- Axle for the roller of a light caster, fixed in the fork while the roller spins on it.
- Datum: the fork's middle plane.
- Fork legs: 0.8 mm steel, outer faces at ±9 mm, holes 4.1 mm. The legs must not be squeezed together.
- Roller: polypropylene, 25 mm across, hub 15.8 mm wide, bore 4.2 mm at its middle.
- Load: up to 8.8 N across the pin.
- Speed: about 530 rpm at the car's top speed.
- No lubrication after sale; indoor dust.
- Never removed in service.
- Yearly need: 30,000.

A plain headed pin, riveted over once the roller is in, is the shortest way to a permanent axle. C10C heads and rivets cold, and zinc protects it.

The shank is 4 mm, a close fit in the legs. Taking the whole load at mid-span, 8.8 × 17.2 / 4 = 38 N mm gives 6 MPa, so strength is no issue. The diameter serves the plastic bore: 8.8 / (4 × 15.8) is only 0.14 MPa, which suits a dry bearing.

The grip is 18 mm, exactly over the legs. The tail is formed to a stop, so the legs keep their 16.4 mm gap and the hub its 0.6 mm of side play. The head is 7.6 mm across and 1.7 mm high, domed so that it does not catch. The tail is 6 mm across and 1 mm high, and overlaps its hole by almost 1 mm all round.

The part in CadQuery (millimetres):

```python
"""Roller pin, along z: z = 0 is the outer face of the leg under the head, 9 mm above the fork's middle plane."""

import cadquery as cq

FORK_W = 18
ROLLER_PIN_D, ROLLER_PIN_HEAD, ROLLER_PIN_TAIL = 4, (7.6, 1.7, 1.2, 0.3), (6, 1)


def rivet_head(diameter, height, crown, edge):
    """A rivet's crowned head, standing on z = 0."""
    radius = ((diameter / 2) ** 2 + crown**2) / (2 * crown)
    ball = cq.Workplane("XY", origin=(0, 0, height - radius)).sphere(radius)
    return (
        cq.Workplane("XY")
        .circle(diameter / 2)
        .extrude(height)
        .intersect(ball)
        .edges("%CIRCLE")
        .filter(lambda e: abs(e.Center().z - (height - crown)) < 1e-3)
        .fillet(edge)
    )


def rivet(diameter, grip, head, tail):
    """A rivet as set: the head above z = 0, the upset tail below the grip."""
    shank = cq.Workplane("XY").circle(diameter / 2).extrude(-grip)
    upset = (
        cq.Workplane("XY", origin=(0, 0, -grip - tail[1]))
        .circle(tail[0] / 2)
        .extrude(tail[1])
        .faces("<Z")
        .edges()
        .fillet(tail[1] / 2)
    )
    return rivet_head(*head).union(shank).union(upset)


ROLLER_PIN = (ROLLER_PIN_D, FORK_W, ROLLER_PIN_HEAD, ROLLER_PIN_TAIL)

result = rivet(*ROLLER_PIN)
```
